Each driven wheel of a 110 kg mower needs a piece that joins it to its gear motor's axle. The axle is 20 mm in diameter and 48 mm long from a 25 mm shoulder, with a 6 × 6 × 32 mm parallel key from 4 to 36 mm and an M10 thread in its end. A disc on that bolt must clamp this piece against the shoulder. The wheel's two steel discs have a 44.4 mm centre hole, and their inner face lies 26 mm from the shoulder. They bolt to a round flange, 8 mm thick with a 44.4 mm bore, which is to be welded to this piece. Peak torque is 76 N m, and the wheel can carry 1.08 kN. Mud and wet grass surround it. Plan for 1,600 a year.

I turn it from S235 bar, since it has to take a weld and the stresses are modest. Bore and wheel seat are cut in one chucking, so the wheel runs true to the axle.

It is 50 mm long, 2 mm more than the axle, so the end disc clamps the hub and not the shaft. The outside is 44 mm, which centres both flange and wheel with 0.4 mm of play. For the first 18 mm it is 48 mm. The flange stops against that step, and its outer face then lies at 26 mm, where the wheel belongs.

The keyway is broached right through, 6 mm wide and 2.8 mm deep. At 76 N m the key pushes with 7.6 kN on about 26 × 2.5 mm, or 117 MPa. Outside the keyway 9 mm of wall remains. Short lead-ins at the bore help it onto the shaft. Bore and end faces stay free of paint, so the clamp doesn't settle.

The part in CadQuery (millimetres):

```python
"""Hub."""

import cadquery as cq

HUB_D = 44
HUB_L = 50
HUB_SHOULDER_D = 48
HUB_FLANGE_T = 8
HUB_SEAT = 26
HUB_CHAMFER = 1
AXLE_D = 20
AXLE_KEY = (6, 6, 32, 3.5, 2.8)


def turned(points):
    """A body of revolution about z from its half section, (radius, z)."""
    return cq.Workplane("XZ").polyline(points).close().revolve(360, (0, 0), (0, 1))


def hub_bore(d, key, z0, z1):
    """A reamed bore with lead-ins, and its broached keyway toward +x."""
    bore = turned([(0, z0), (d / 2 + 0.5, z0), (d / 2, z0 + 0.5), (d / 2, z1 - 0.5), (d / 2 + 0.5, z1), (0, z1)])
    keyway = (
        cq.Workplane("XY", origin=(0, 0, z0))
        .box(d / 2 + key[4], key[0], z1 - z0, centered=(False, True, False))
    )
    return bore.union(keyway)


def hub_profile():
    r, shoulder, c, back = HUB_D / 2, HUB_SHOULDER_D / 2, HUB_CHAMFER, HUB_SEAT - HUB_FLANGE_T
    return [(shoulder - c, 0), (shoulder, c), (shoulder, back), (r, back), (r, HUB_L - c), (r - c, HUB_L)]


hub = turned([(0, 0), *hub_profile(), (0, HUB_L)]).cut(hub_bore(AXLE_D, AXLE_KEY, 0, HUB_L))

result = hub
```
